Above a tilting joint, a fabric bellows needs a firm upper end that closes it against rain. Design that end piece; 12 a year, four per aircraft.

Datum: the joint's axis. The piece is clamped between a fork below, with a flat face of 100 mm diameter, and a hub above, with a flat face of 146 mm that is broken by four open pockets, 26 mm across and 58 mm from the axis. Six M6 screws on an 80 mm circle, at 45, 90, 135, 225, 270 and 315°, pass through it and carry up to 1.8 kN of pull between fork and hub. The hub's 43.9 mm spigot also passes through, and is 5 mm long; it must still enter the fork's recess, which is 3.5 mm deep.

Fastened to the underside are the bellows' end disc, up to 190 mm across, and a rubber stop ring of 132 × 101 mm. At full tilt the ring is pressed upward on one side with about 600 N.

Everything this piece touches is flat, so it is a flat disc, laser-cut from 5052 sheet and tumbled. The alloy stands up to rain without paint.

The thickness has an upper limit: the hub's spigot must come out below and still centre the fork. With 1.9 mm of sheet, 3.1 mm of the spigot enters the 3.5 mm recess without touching bottom.

Thin sheet is enough, because the hub backs the disc nearly everywhere that it is loaded. The stop ring lies wholly under the hub's 146 mm face, so its 600 N goes straight through into the hub, except over the pockets, where the disc spans 26 mm. Only the outer 23 mm stands free, and that carries nothing but the bellows.

The diameter is 192 mm, 1 mm beyond the bellows' disc all round. The middle hole is 44.3 mm, clear of the spigot, so the spigot and not the sheet does the centring. The six screw holes are 6.6 mm.

The part in CadQuery (millimetres):

```python
"""Boot plate."""

import math
import cadquery as cq

SHEET = 1.9
FORK_CIRCLE = 80
FORK_SCREW_ANGLES = (45, 90, 135, 225, 270, 315)
PILOT_D = 44
BOOT_PLATE_D = 192


def sin(degrees):
    return math.sin(math.radians(degrees))


def cos(degrees):
    return math.cos(math.radians(degrees))


def polar(radius, angle):
    return (radius * cos(angle), radius * sin(angle))


FORK_SCREWS = [polar(FORK_CIRCLE / 2, a) for a in FORK_SCREW_ANGLES]

plate = (
    cq.Workplane("XY")
    .circle(BOOT_PLATE_D / 2)
    .circle(PILOT_D / 2 + 0.15)
    .pushPoints(FORK_SCREWS)
    .circle(3.3)
    .extrude(SHEET)
)

result = plate
```
